- Thumb lever that locks a car-charging plug in its socket, and signals before release.
- Datum: the nose's axis at the handle's face; u backward, v up.
- It turns on a 3 mm pin at u = 42, v = 28, in a slot 10.6 wide.
- In front, it drops behind a lug whose crest is at v = 28 and whose foot is at v = 24.5; its catching face is at u = −14.3.
- A spring, 5 across, pushes up at u = 82, v = 16, with 7 N at rest and 13 N pressed.
- A switch plunger at u = 70, v = 20.5 must be pressed by about 2 mm.
- A fixed peg stops the pressed lever under u = 100, v = 9, after 4.5 degrees.
- At rest, the arm lies on the edge of the handle's front wall, at u = 0 to 2.3, v = 28.4.
- The thumb presses near u = 105, v = 23.
- Pull on the shut latch: 100 N. Outdoors, frost to summer heat.
- Volume: 4,000 a year.

Hook, arm and button can be one lever, so I mould it in nylon with 30% glass, stiff enough for a long arm and tough in the cold.

The hook is 56 mm ahead of the pin. In 4.5 degrees it rises by 4.4 mm, and it catches 3 mm of the lug, so it clears. The pad over the switch is 28 mm behind the pin and moves 2.2. The spring's 7 N, at 40 mm, needs about 4.5 N from the thumb at the start.

A 100 N pull passes through the arm just behind the hook, where it is 10 wide and 4.1 high. The line of pull lies some 4 below the middle, which gives about 17 MPa. A sharp inside corner where the catching face meets the arm could treble that to some 50 MPa. Moist, this nylon breaks near 100, so a single pull would hold, but repeated pulls could start a crack. So the corner has a radius of 0.3, which only about doubles the 17, to some 35 MPa. Such nylon loses about a tenth of its strength with each tenfold of pulls, so even 100,000 leave it some 50. The lug's crest lies 0.4 below the arm, and clears the radius by 0.1.

The lever is 10 wide and cored from both sides to a 3 mm web with rims of about 1.5, so most of it doesn't sink. The arm just behind the hook stays solid for strength, 4.1 thick, and may sink a little. A small tapered peg centres the spring. The pin's hole is 3.2.

The model, in FreeCAD:

```python
"""Latch. Hook, arm and thumb button in one lever, cored out from each side to a middle web."""

import math

import FreeCAD as App
import Part
from FreeCAD import Vector

DRAFT = 0.5
SKIN_DRAFT = 1
ROOT_R = 0.6
HOOK_R = 0.3  # inside corner between catching face and arm; the lug's crest clears it by 0.1
CATCH_U = -13.5
CATCH_V = 28
HOOK_PLAY = 0.8  # the plug goes this much further in than it hangs, so that the hook always drops
LATCH_W = 10
LATCH_WEB = 3
LATCH_PIVOT = (42, 28)
PIN_D = 3
LATCH_REST = CATCH_V + 0.4
SPRING_U = 82
SPRING_V = 5
SPRING_L = 11
PAD_U, PAD_V = 70, 20.5  # the latch presses the microswitch by 2.2; it opens at 0.5, and the hook lets go at 1.5
HEEL = (100, 9)


def outline(points, rounded, radius, inset, z):
    """The wire round counterclockwise points, some of them rounded, with all its sides moved in by inset."""
    corners = []
    for before, point, after in zip(points[-1:] + points[:-1], points, points[1:] + points[:1]):
        u = (Vector(*point) - Vector(*before)).normalize()
        v = (Vector(*after) - Vector(*point)).normalize()
        corner = Vector(point[0], point[1], z) + Vector(-u.y - v.y, u.x + v.x, 0) * (inset / (1 + u.dot(v)))
        if point in rounded:
            half = u.getAngle(v) / 2
            r = radius - inset if u.cross(v).z > 0 else radius + inset
            reach = r * math.tan(half)
            middle = corner + (v - u).normalize() * (r / math.cos(half) - r)
            corners.append((corner - u * reach, middle, corner + v * reach))
        else:
            corners.append((corner,))
    edges = []
    for last, corner in zip(corners[-1:] + corners[:-1], corners):
        edges.append(Part.LineSegment(last[-1], corner[0]).toShape())
        if len(corner) == 3:
            edges.append(Part.Arc(*corner).toShape())
    return Part.Wire(edges)


def tapered(points, rounded, radius, z, height, angle):
    """A prism from z over height (down if negative) that narrows by this angle on each side."""
    inset = abs(height) * math.tan(math.radians(angle))
    return Part.makeLoft([outline(points, rounded, radius, 0, z),
                          outline(points, rounded, radius, inset, z + height)], True, True)


hook, seat = CATCH_U - HOOK_PLAY - 0.03, SPRING_V + SPRING_L
underside = [(hook - 8, 29.5), (hook - 2, 25), (hook, 25), (hook, LATCH_REST), (4, LATCH_REST), (24, 26), (37, 23), (48, 23),
             (PAD_U - 12, PAD_V), (PAD_U + 4, PAD_V), (SPRING_U - 3.5, seat), (SPRING_U + 4, seat), (HEEL[0] - 4, HEEL[1]), (109, HEEL[1])]
button = [(110.5, 14), (108.5, 19), (109.5, 23), (103.5, 25.5), (100.5, 22), (97, 24.5), (94.5, 22.5), (94.5, 17.5)]
back = [(86, 21.5), (72, 27.5), (58, 31), (44, 32.5), (hook - 6, 32.5)]
pockets = [
    [(5, 29.5), (24, 27.5), (38, 24.5), (38, 31), (5, 31)],
    [(46, 25), (58.5, 22), (70, 22), (70, 26.5), (57.5, 29.5), (46, 30.5)],
    [(72, 22), (74.5, 22), (79, 17.5), (86.5, 17.5), (96.5, 11), (107.5, 11), (108.5, 14), (106, 19), (106, 22), (104, 22.5), (101.5, 19.5), (96.5, 20),
     (96.5, 14.5), (85.5, 20), (72, 26)],
]

half = tapered(underside + button + back, button[:-1] + [back[-1], underside[0]], 1.5, 0, LATCH_W / 2, DRAFT)
half = half.makeFillet(HOOK_R, [e for e in half.Edges if e.CenterOfMass.sub(Vector(hook, LATCH_REST, LATCH_W / 4)).Length < 0.1])
depth = (LATCH_W - LATCH_WEB) / 2
hollows = [tapered(pocket, pocket, 0.7, LATCH_W / 2, -depth, SKIN_DRAFT) for pocket in pockets]
hollows.append(Part.makeCone(1.5, 1.5 - depth * math.tan(math.radians(SKIN_DRAFT)), depth,
                             Vector(hook - 3.2, 29.3, LATCH_W / 2), Vector(0, 0, -1)))
for hollow in hollows:
    half = half.cut(hollow)
half = half.makeFillet(ROOT_R, [e for e in half.Edges if abs(e.CenterOfMass.z - LATCH_WEB / 2) < 0.01])

latch = half.fuse(half.mirror(Vector(0, 0, 0), Vector(0, 0, 1))).removeSplitter()
latch = latch.cut(Part.makeCylinder(PIN_D / 2 + 0.1, LATCH_W, Vector(LATCH_PIVOT[0], LATCH_PIVOT[1], -LATCH_W / 2)))
peg = Part.makeCone(1.7, 1.2, 3, Vector(SPRING_U, seat + 0.5, 0), Vector(0, -1, 0))  # peg in the spring
latch = latch.fuse(peg).removeSplitter()

result = latch
Part.show(result)
```
